Between the greased reducer and the dry motor of a robot joint sits this part. It carries the rotor's front bearing and keeps the grease in. Datum: the reducer's rear face; distances run toward the motor.

- The reducer has a 48 mm centring bore, 1.5 mm deep, and a 68 mm flange.
- The motor's housing starts at 2.5 mm, with a 50.04 mm bore.
- The rotor's shaft is 15 mm. Its bearing, 15 x 24 x 5, lies at 3.5 to 8.5, with 1 mm in front for a wave washer. A lip seal 15 x 21 x 3 runs on the shaft at -1.2 to 1.8.
- A collar on the shaft starts at 9; the windings' inside is 37.6 mm across.
- On a 30.5 mm radius, M3 screws pass at 0 and 180° and from 30° in 60° steps, and a lamp lead at 240°.
- The gear needs its input centred within a few hundredths of a millimetre.

Three go into each robot, 7,500 a year.

Centring decides how this is made. Both pilots and the bearing seat are turned in one chucking from 6061 bar. The pilots are 47.99 and 50.03 mm, 0.01 mm under their bores, so at these exact sizes each can shift the axis by only 0.005 mm. Tolerances add to this: with the bores to H7 and the pilots to grade 6 below these sizes, the shifts can reach 0.026 and 0.030 mm. The second only tilts the shaft, and about half of it reaches the gear: 0.04 mm in all, still a few hundredths.

The disc is 2.5 mm thick, as the gap between reducer and housing allows. A sleeve 27 mm across reaches back inside the windings round the bearing and ends at 8.5 mm, half a millimetre short of the shaft's collar. The bearing seat is 6 mm deep: 5 for the bearing and 1 for the washer.

A lip 0.7 mm thick and 19 mm in bore separates seal and washer, and each stops on it.

Grease could also creep along the clamped face and out through the screw holes. An O-ring of 1 mm cord sits inside them, in a groove 0.75 mm deep, so it is squeezed by a quarter. All nine holes are 3.4 mm.

The part in build123d (millimetres):

```python
"""Large bearing plate. The reducer's rear face lies at z = 26, and z runs toward the motor."""

import math
from types import SimpleNamespace as Sizes
from build123d import *

LEAD_IN = 0.3
SEAT_LEAD_IN = 0.5
PITCH = {2.5: 0.45, 3: 0.5, 4: 0.7, 5: 0.8, 6: 1, 8: 1}
CLEAR = {2.5: 2.9, 3: 3.4, 4: 4.5, 5: 5.5, 6: 6.6}
LARGE = Sizes(name="Large", out_d=40, out_r=14, out_m=4, out_screw=12, out_angles=range(0, 360, 60), dowel=30, floor=5,
              nose_d=54, flange_d=68, flange_z=19.5, gear=26, teeth_d=43.2, pilot_d=48, o_ring=51, boss_d=26,
              bolt_r=30.5, bolts=range(30, 360, 60), bolt=20, tie_bolt=12, lamp_hole=240, lamp_posts=(120, 300), clock_pin=60,
              stator_d=50, gap_d=35, rotor_d=33.8, rotor_bore=26, coil=4, lead_r=21, slots=18, poles=20, brake=10,
              rated=16, peak=37, amps=2.9)
SMALL = Sizes(name="Small", out_d=28, out_r=9.5, out_m=3, out_screw=10, out_angles=range(45, 360, 90), dowel=0, floor=4,
              nose_d=43, flange_d=58, flange_z=16.5, gear=21, teeth_d=28, pilot_d=36, o_ring=39, boss_d=19,
              bolt_r=25.5, bolts=range(45, 360, 90), bolt=16, tie_bolt=10, lamp_hole=270, lamp_posts=(112, 292), clock_pin=90,
              stator_d=40, gap_d=25.5, rotor_d=24.7, rotor_bore=17, coil=3.6, lead_r=16.3, slots=12, poles=14, brake=0,
              rated=5, peak=11, amps=1.5)
TIE_ANGLES = (0, 180)
PLATE_Z = 2.5
FRONT_BEARING_Z = 3.5
BACK_Z = 31.5
SPIGOT = 1.2
BEARING_OD = 24
BEARING_W = 5
SEAL_OD = 21
SEAL_W = 3
STATOR_PLAY, PILOT_PLAY = 0.04, 0.01  # on diameter: the housing's bore over the stator, and each pilot under its bore
O_CORD, O_GROOVE_W, O_GROOVE_DEPTH = 1, 1.5, 0.75  # O-ring between reducer and bearing plate: squeezed 25%, groove 70% full
BOARD_T = 1.6
SPACER_L = 6
for size in (LARGE, SMALL):
    size.body_d = size.stator_d + 4
    size.back = size.gear + BACK_Z
    size.board = size.back + size.brake + SPACER_L
    size.top = size.board + BOARD_T


def frame(origin, z_dir, x_dir=None):
    return Plane(origin, x_dir=x_dir, z_dir=z_dir).location


def point(place, *xyz):
    return (place * Pos(*xyz)).position


def way(place, *xyz):
    return point(place, *xyz) - place.position


def polar(r, angle, z=0):
    return (r * math.cos(math.radians(angle)), r * math.sin(math.radians(angle)), z)


def cone(r, z0, z1, slope=0.0, x=0, y=0, turn=0):
    """A round of radius r at z0 that grows by slope on its way to z1."""
    plane, h = Plane((x, y, z0), x_dir=polar(1, turn), z_dir=(0, 0, z1 - z0)), abs(z1 - z0)
    return Solid.make_cone(r, r + slope * h, h, plane) if slope else Solid.make_cylinder(r, h, plane)


def polygon(points, plane=Plane.XY):
    return plane * Face(Wire.make_polygon([(*p, 0) for p in points]))


def stepped(start, steps, inside=False):
    """The (r, z) line of a turned side from its steps (diameter, end), with a lead-in on each outer corner."""
    line, sign = [], -1 if inside else 1
    radii = [-sign * 1000, *(d / 2 for d, _ in steps), -sign * 1000]
    for k, (d, end) in enumerate(steps):
        r = d / 2
        lead, tail = (rise if rise < 0.7 else LEAD_IN for rise in (sign * (r - radii[k]), sign * (r - radii[k + 2])))
        line += [(r - sign * lead, start), (r, start + lead)] if lead > 0 else [(r, start)]
        line += [(r, end - tail), (r - sign * tail, end)] if tail > 0 else [(r, end)]
        start = end
    return list(dict.fromkeys((round(r, 4), round(z, 4)) for r, z in line))


def turned(start, outside, inside):
    return Solid.revolve(polygon(stepped(start, outside) + stepped(start, inside, True)[::-1], Plane.XZ), 360, Axis.Z)


def cut(kind, place, at, d, depth, through=True, over=0, lead=0, spare=1, run=(0, 0, 0)):
    """A machined round that starts at a point of a frame and goes depth along its z: seat (H7), pocket, slot, groove, mark, spot, drill, ream or tap.

    lead: the chamfer at its mouth; spare: how far the drill goes on beyond a reamer; run: from one end of a slot to the other."""
    return Sizes(kind=kind, at=point(place, *at), along=way(place, 0, 0, math.copysign(1, depth)), d=d, depth=abs(depth), through=through, over=over, spare=spare,
                 run=way(place, *run), lead=lead or {"seat": SEAT_LEAD_IN, "ream": LEAD_IN}.get(kind, 0))


def drilled_depth(c):
    return c.depth + (3 * PITCH[c.d] if c.kind == "tap" else c.spare if c.kind == "ream" else 0)


def drilled_d(c):
    return round(c.d - 0.2, 1) if c.kind == "ream" else round(c.d - (PITCH[c.d] - 0.001 if c.kind == "tap" else 0), 2)


def slot(c):
    mouth = Plane(c.at + c.run / 2, x_dir=c.run, z_dir=c.along)
    with BuildPart() as room:
        with BuildSketch(mouth):
            SlotCenterToCenter(c.run.length, c.d)
        extrude(amount=c.depth)
        if c.lead:
            with BuildSketch(mouth):
                SlotCenterToCenter(c.run.length, c.d + 2 * c.lead)
            extrude(amount=2 * c.lead, taper=45)
    return room.part


def machine(cuts):
    """Takes the cuts out of the piece that is being built."""
    for c in cuts:
        if c.kind == "slot":
            add(slot(c), mode=Mode.SUBTRACT)
            continue
        line = [(0, -c.over), (c.d / 2, -c.over), (c.d / 2, c.depth), (0, c.depth)]
        if c.kind == "groove":
            line = [((c.d + side * O_GROOVE_W) / 2, z) for side, z in ((-1, 0), (1, 0), (1, c.depth), (-1, c.depth))]
        if not c.through:
            r, end = drilled_d(c) / 2, drilled_depth(c)
            line[3:] = [(r, c.depth), (r, end), (0, end + r * math.tan(math.radians(20)))]
        add(frame(c.at, c.along) * Solid.revolve(polygon(line, Plane.XZ), 360, Axis.Z), mode=Mode.SUBTRACT)
        if c.lead:
            add(frame(c.at, c.along) * cone(c.d / 2 + c.lead + 0.05, -0.05, c.lead + 0.1, -1), mode=Mode.SUBTRACT)


def bearing_plate_profile(s):
    g, end = s.gear, s.gear + FRONT_BEARING_Z + BEARING_W
    return (g - SPIGOT, [(s.pilot_d - PILOT_PLAY, g), (s.flange_d - 0.4, g + PLATE_Z), (s.stator_d + STATOR_PLAY - PILOT_PLAY, g + PLATE_Z + 1.5), (BEARING_OD + 3, end)],
            [(SEAL_OD, g - SPIGOT + SEAL_W), (SEAL_OD - 2, g + PLATE_Z), (BEARING_OD, end)])


def bearing_plate_cuts(s):
    return [cut("groove", Pos(), (0, 0, s.gear), s.o_ring + O_CORD, O_GROOVE_DEPTH),
            *(cut("drill", Pos(), polar(s.bolt_r, a, s.gear), CLEAR[3], PLATE_Z) for a in (*s.bolts, *TIE_ANGLES, s.lamp_hole))]


s = LARGE

with BuildPart() as plate:
    add(turned(*bearing_plate_profile(s)))
    machine(bearing_plate_cuts(s))

result = plate.part
```
